- Lower plate of a quadcopter's arm sandwich; the electronics hang beneath it.
- Datum: centre screw, x right, y to the tail.
- M3 screws come from above at (0, 0), (±13.3, ±11), (±22.4, ±18.3) and (±5, 69). They reach 3 mm below this plate's upper face and are tightened to 1 N m.
- Boards: M3 squares of 20 and 30.5 mm about (0, −11); 20 mm squares about (0, 46) for M3 and (0, 38.5) for M2.
- Two side plates, 3 mm thick and 25 mm apart, rise past it ahead of y = −40 and behind y = 64. Their front posts push up under it from y = −40 to −34.5.
- A block across the nose starts at y = −43.
- Two battery leads, 4.5 mm thick, drop through near (0, −23).
- A landing pushes up with about 240 N through the front posts.
- Wet grass; 1,000 a year.

The plate must hold threads for eleven screws in very little depth, and it must not short the boards below. I rout it from 2 mm glass-epoxy laminate (FR-4), which insulates and is strong enough for a landing. The plate weighs about 14 g. The glass soon blunts steel cutters, so the router needs carbide ones, and an extractor for the dust.

The screws reach only 3 mm below the upper face, so a plain nut underneath would catch about one millimetre of thread. The eleven holes are 4.25 mm instead, for knurled press nuts whose 1.5 mm shanks sit inside the plate. That gives 2.5 mm of thread, or five turns.

At nose and tail the plate is 24.5 mm wide, to pass between the side plates with 0.25 mm a side. From y = −38.5 it widens to 31 mm and covers most of the front posts' tops. A landing enters there, and it is the weak spot: I estimate about 115 MPa at 240 N, still to be tested. Phenolic laminate of the same thickness would insulate too, cost less and save nearly 4 g, but it breaks at about 100 MPa: the stress would be about 15% over its strength. Glass-epoxy breaks only above 300 MPa, over 2.5 times the estimate.

The front window passes the battery leads. The long one, 11 × 56 mm, only saves weight, about 2.3 g.

The part in CadQuery (millimetres):

```python
"""Inner plate."""

import cadquery as cq

inner_t = 2  # glass-epoxy laminate FR-4; phenolic laminate would break in a landing
m3_clear = 3.2
m2_clear = 2.2
nut_hole = 4.25  # seat of a KF2-M3 broaching nut
outer_screw = (22.4, 18.3)
inner_screw = (13.3, 11)
tail_screw = (5, 69)
stack_small, stack_large = 20, 30.5  # the 20 x 20 and 30.5 x 30.5 flight stack patterns
stack_y = -11  # a board of 44 ends well ahead of the video board
rear_bay_y, rear_bay_shift = 46, 7.5  # 20 x 20 video board pattern for M3, and again further forward for M2
bay = 25  # between the side plates
side_t = 3
sheet_play = 0.25  # between routed edges
tail_y = 73
post_foot = -38.5
inner_corners = [(bay / 2 - sheet_play, -42.5, 0.5), (bay / 2 - sheet_play, post_foot, 1.5), (bay / 2 + side_t, post_foot, 1),
                 (28, -21.5, 4), (28, -8.3, 2), (23.5, -4.7, 2), (23.5, 11.5, 2), (27.5, 14.5, 3), (27.5, 21, 4),
                 (15.3, 31.5, 4), (15.3, 57, 4), (bay / 2 - sheet_play, 61, 3), (bay / 2 - sheet_play, tail_y + 0.5, 1)]
inner_windows = [[(6.5, -28.5, 2), (5, -19.5, 2)], [(5.5, 7, 3), (5.5, 63, 3)]]  # the first passes the battery lead, the other saves weight
sandwich_screws = [(0, 0), *[(sx * x, sy * y) for x, y in (inner_screw, outer_screw) for sx in (-1, 1) for sy in (-1, 1)],
                   *[(sx * tail_screw[0], tail_screw[1]) for sx in (-1, 1)]]


def square(pitch, y):
    """The four holes of a board pattern about (0, y)."""
    return [(sx * pitch / 2, y + sy * pitch / 2) for sx, sy in ((-1, -1), (1, -1), (1, 1), (-1, 1))]


def both_sides(corners):
    """The right half of an outline, completed by its mirror image."""
    return [*corners, *[(-x, y, r) for x, y, r in reversed(corners)]]


def rounded(corners):
    """A plate through corners (x, y, radius)."""
    plate = cq.Workplane("XY").polyline([c[:2] for c in corners]).close().extrude(inner_t)
    for x, y, r in corners:
        plate = plate.edges("|Z").edges(cq.selectors.NearestToPointSelector((x, y, inner_t / 2))).fillet(r)
    return plate


stack_holes = square(stack_small, stack_y) + square(stack_large, stack_y)
rear_m3_holes, rear_m2_holes = square(stack_small, rear_bay_y), square(stack_small, rear_bay_y - rear_bay_shift)

part = rounded(both_sides(inner_corners))
for window in inner_windows:
    part = part.cut(rounded(both_sides(window)))
for places, d in ((sandwich_screws, nut_hole), (stack_holes + rear_m3_holes, m3_clear), (rear_m2_holes, m2_clear)):
    part = part.faces(">Z").workplane(origin=(0, 0, 0)).pushPoints(places).hole(d)

result = part
```
